At each end of a permanent-magnet rotor a plate has to clamp the laminated core and give a place to correct unbalance by adding putty. The shaft seat is 34 mm across. From the front face of the core it runs 5.5 mm forward to a shaft collar 38 across; behind the core it runs 7 mm. The magnets lie on the core between radii 36.5 and 40.5, with alternating poles, and stop 0.15 mm short of its ends. The stator bore round them is 82.4 mm. The rotor turns at up to 3,000 rpm and runs near 100 °C, and the plate must not slip or bridge the magnets' flux. Two go in each motor, 80,000 a year.

A magnetic steel plate would lie 0.15 mm from neighbouring north and south poles and short part of their flux, so the plate is a non-magnetic stainless steel. It is a flat disc with holes straight through, which a powder press forms in one stroke; at 80,000 a year that beats turning and drilling each one.

It is 80 mm across, which covers most of the magnets' ends and leaves 1.2 mm to the stator bore. At 5.5 mm thick it fills the space between collar and core, and the same plate fits the rear.

Twelve 5 mm holes on a 64 mm circle take the putty, about 108 mm³ in each, with a hole every 30°. Only the bore is machined after sintering, to 33.92 mm. That makes it 0.08 mm tight on the shaft, and a 0.4 mm chamfer at both ends lets it start either way round.

CAD program (CadQuery, mm):

```python
"""Balance plate."""

import cadquery as cq

CORE_SEAT_D = 34
BALANCE_R, BALANCE_T, BALANCE_TIGHT, PUTTY_R, PUTTY_D, PUTTY_HOLES = 40, 5.5, 0.08, 32, 5, 12

BALANCE_BORE_R = (CORE_SEAT_D - BALANCE_TIGHT) / 2
BALANCE_BORE = [(BALANCE_BORE_R + 0.4, BALANCE_T), (BALANCE_BORE_R, BALANCE_T - 0.4), (BALANCE_BORE_R, 0.4), (BALANCE_BORE_R + 0.4, 0)]


def balance_blank(bore_r):
    """A non-magnetic plate with a ring of holes for balancing putty."""
    return (
        cq.Workplane("XY")
        .circle(BALANCE_R)
        .circle(bore_r)
        .extrude(BALANCE_T)
        .faces(">Z")
        .workplane(origin=(0, 0, 0))
        .polarArray(PUTTY_R, 0, 360, PUTTY_HOLES)
        .hole(PUTTY_D)
    )


bore = (
    cq.Workplane("XZ")
    .polyline([(0, BALANCE_T), *BALANCE_BORE, (0, 0)])
    .close()
    .revolve(360, (0, 0), (0, 1))
)

result = balance_blank(BALANCE_BORE_R - 1).cut(bore)
```
